Four 63 mm propellers of a 311 g drone need a guard that keeps walls and hands off their tips from the side and survives repeated knocks and falls from 1 m. Taking the craft's centre and the guard's underside as datum, with y aft, the rotor axes stand at (±39.6, ±39.6) mm with blades between heights 4 and 8.5 and air flowing down; M2 pillars, 3.5 mm across, end at height 8.8 at (±27, 0), (0, ±27), (±9.6, −68.8) and (0, 57), where screws come up from below, the first four through a floor plate and the last three with 3.5 mm heads that must not stand out. An aerial with a 3 mm stem and arms 62 mm across must be held at (0, 75), removable by hand; 3,000 guards are needed a year.

Knocks call for a tough plastic that bends and returns, so the guard is one polypropylene moulding; 3,000 a year carry the mould.

Each duct has a bore radius of 33.6 mm, 2.1 mm outside the blade tips, as room to flex. The wall is 1.6 to 1.75 mm thick. At the top it flares to a lip of 38.5 mm radius, which guides air in, stiffens the ring and still leaves 2.2 mm to the next lip.

Inward-curved walls, about 2 mm thick, bridge the rings. The screw bosses stand on 1.8 mm webs, and the three end bosses have counterbores 3 mm deep that swallow the heads. A slit lug behind the rear bridge, bored 2.8 mm, grips the 3 mm stem.

Walls and pockets have 1° of draft. The mould parts at the lip's edge and needs no slides.

The model, in CadQuery:

```python
"""Guard."""

from math import radians, sqrt, tan
import cadquery as cq

ARM = 39.6  # motor axes from the middle, along x and y
M2_CLEAR = 2.2
GUARD_H = 8.8
CORE_R, FORK_X, FORK_Y, TAIL_Y = 27.0, 9.6, -68.8, 57.0
CORE_PILLARS = [(CORE_R, 0), (-CORE_R, 0), (0, CORE_R), (0, -CORE_R)]
END_PILLARS = [(FORK_X, FORK_Y), (-FORK_X, FORK_Y), (0, TAIL_Y)]
ROTORS = {"front left": ((ARM, -ARM), -1, 37), "front right": ((-ARM, -ARM), 1, 25),
          "rear left": ((ARM, ARM), 1, 27), "rear right": ((-ARM, ARM), -1, 10)}
MOTORS = [place for place, _, _ in ROTORS.values()]
BORE_R, WALL_R, LIP_R, LIP_LAND = 33.6, 35.5, 38.5, (7.7, 8.3)
DRAFT = 1.0
BRIDGE_T, SIDE_BRIDGE_R, END_BRIDGE_R = 2.0, 30.0, 200.0
WEB_T, BOSS_R, POCKET_R = 1.8, 2.7, 0.8
SINK_D, SINK_H = 3.7, 3.0  # counterbores of the three end screws
DIPOLE_Y = 75.0
STEM_D = 3.0
LUG_R, LUG_Z, LUG_SLIT, LUG_BORE = 2.8, (3.0, 8.0), 1.4, 2.8  # the slit lug that grips the aerial's stem


def bridge_centre(radius):
    """How far from the middle the centre lies of a hollow arc that runs into two rings."""
    return ARM + sqrt((WALL_R - 0.15 + radius) ** 2 - ARM ** 2)


SIDE, END = bridge_centre(SIDE_BRIDGE_R), bridge_centre(END_BRIDGE_R)
BRIDGES = [([(SIDE, 0), (-SIDE, 0)], SIDE_BRIDGE_R), ([(0, END), (0, -END)], END_BRIDGE_R)]


def guard_plan():
    """Corners of the room between the four rings, before the bridges' arcs are cut from it."""
    side_share, end_share = (WALL_R / (WALL_R + r) for r in (SIDE_BRIDGE_R, END_BRIDGE_R))
    a = (ARM + (SIDE - ARM) * side_share, ARM * (1 - side_share))
    b = (ARM * (1 - end_share), ARM + (END - ARM) * end_share)
    return [a, (ARM, ARM), b, (-b[0], b[1]), (-ARM, ARM), (-a[0], a[1]), (-a[0], -a[1]), (-ARM, -ARM),
            (-b[0], -b[1]), (b[0], -b[1]), (ARM, -ARM), (a[0], -a[1])]


def cones(places, bottom_r, top_r, height, level=0):
    """Upright cones that stand on the given places."""
    cone = cq.Solid.makeCone(bottom_r, top_r, height, cq.Vector(0, 0, level))
    return cq.Workplane("XY").pushPoints(places).eachpoint(lambda place: cone.moved(place))


def make_duct(x, y):
    """A duct's air way: a drafted throat under a bell mouth."""
    return (
        cq.Workplane("XZ", origin=(x, y, 0))
        .moveTo(0, 0)
        .lineTo(BORE_R, 0)
        .lineTo(BORE_R + 0.08, 4.6)
        .tangentArcPoint((LIP_R - 1.6, GUARD_H), relative=False)
        .lineTo(0, GUARD_H)
        .close()
        .revolve(360, (0, 0), (0, 1))
    )


def make_lip(x, y):
    """The flared lip round a duct."""
    root_r, root_z = WALL_R - 0.4, 3.6
    return (
        cq.Workplane("XZ", origin=(x, y, 0))
        .moveTo(BORE_R - 1, root_z - 1)
        .lineTo(root_r - 0.3, root_z - 1)
        .lineTo(root_r, root_z)  # within the wall; sets the direction in which the flare starts
        .tangentArcPoint((LIP_R, LIP_LAND[0]), relative=False)
        .lineTo(LIP_R, LIP_LAND[1])
        .lineTo(LIP_R - 0.5, GUARD_H)
        .lineTo(BORE_R - 1, GUARD_H)
        .close()
        .revolve(360, (0, 0), (0, 1))
    )


def make_lug():
    """The slit lug, with the web that ties it to the end bridge."""
    height = LUG_Z[1] - LUG_Z[0]
    length = DIPOLE_Y - END + END_BRIDGE_R + BRIDGE_T / 2
    place = [(0, DIPOLE_Y)]
    web = (
        cq.Workplane("XY", origin=(0, DIPOLE_Y - length / 2, LUG_Z[1]))
        .rect(LUG_R, length)
        .extrude(-height, taper=DRAFT)
    )
    bore = cq.Workplane("XY", origin=(0, DIPOLE_Y, LUG_Z[0])).circle(LUG_BORE / 2).extrude(GUARD_H)
    slit = (
        cq.Workplane("XY", origin=(0, DIPOLE_Y, LUG_Z[0]))
        .box(LUG_SLIT, LUG_R, GUARD_H, centered=(True, False, False))
    )
    return (
        cones(place, LUG_R - height * tan(radians(DRAFT)), LUG_R, height, LUG_Z[0])
        .union(web)
        .cut(bore)
        .cut(cones(place, STEM_D / 2 + 0.3, LUG_BORE / 2 - 0.1, 0.5, LUG_Z[0]))
        .cut(slit)
    )


def make_pockets():
    """The drafted pockets between the rings, bridges, webs and bosses."""
    corners = guard_plan()
    plan = cq.Sketch().polygon([*corners, corners[0]])
    for places, radius in BRIDGES:
        plan = plan.push(places).circle(radius + BRIDGE_T, mode="s")
    plan = (
        plan.push(MOTORS).circle(WALL_R - 0.3, mode="s")
        .push(CORE_PILLARS).circle(BOSS_R, mode="s")
        .push(CORE_PILLARS[:2]).rect(WEB_T, ARM, mode="s")
        .push(CORE_PILLARS[2:]).rect(ARM, WEB_T, mode="s")
        .push(END_PILLARS).circle(BOSS_R + 0.3, mode="s")
        .push([(0, TAIL_Y)]).rect(ARM, WEB_T, mode="s")
    )
    for side in (1, -1):
        fork = cq.Location((side * FORK_X, FORK_Y, 0), (0, 0, 1), -side * 45) * cq.Location((0, 10 / 2, 0))
        plan = plan.push([fork]).rect(WEB_T, 10, mode="s")
    plan = plan.reset().clean().vertices().fillet(POCKET_R).reset()
    return cq.Workplane("XY").placeSketch(plan).extrude(GUARD_H, taper=DRAFT)


def make_guard():
    """Four flared ducts in one moulding, tied by hollow bridges, with seven screw bosses on webs and a lug for the receiver's aerial."""
    slope = GUARD_H * tan(radians(DRAFT))
    guard = cq.Workplane("XY").polyline(guard_plan()).close().extrude(GUARD_H)
    for places, radius in BRIDGES:
        guard = guard.cut(cones(places, radius + slope, radius, GUARD_H))
    guard = guard.union(cones(MOTORS, WALL_R - slope, WALL_R, GUARD_H))
    guard = guard.cut(make_pockets())
    for x, y in MOTORS:
        guard = guard.union(make_lip(x, y)).cut(make_duct(x, y))
    return (
        guard
        .cut(cones(CORE_PILLARS + END_PILLARS, M2_CLEAR / 2 + 0.1, M2_CLEAR / 2, GUARD_H))
        .cut(cones(END_PILLARS, SINK_D / 2 + 0.05, SINK_D / 2, SINK_H))
        .union(make_lug())
    )


result = make_guard()
```
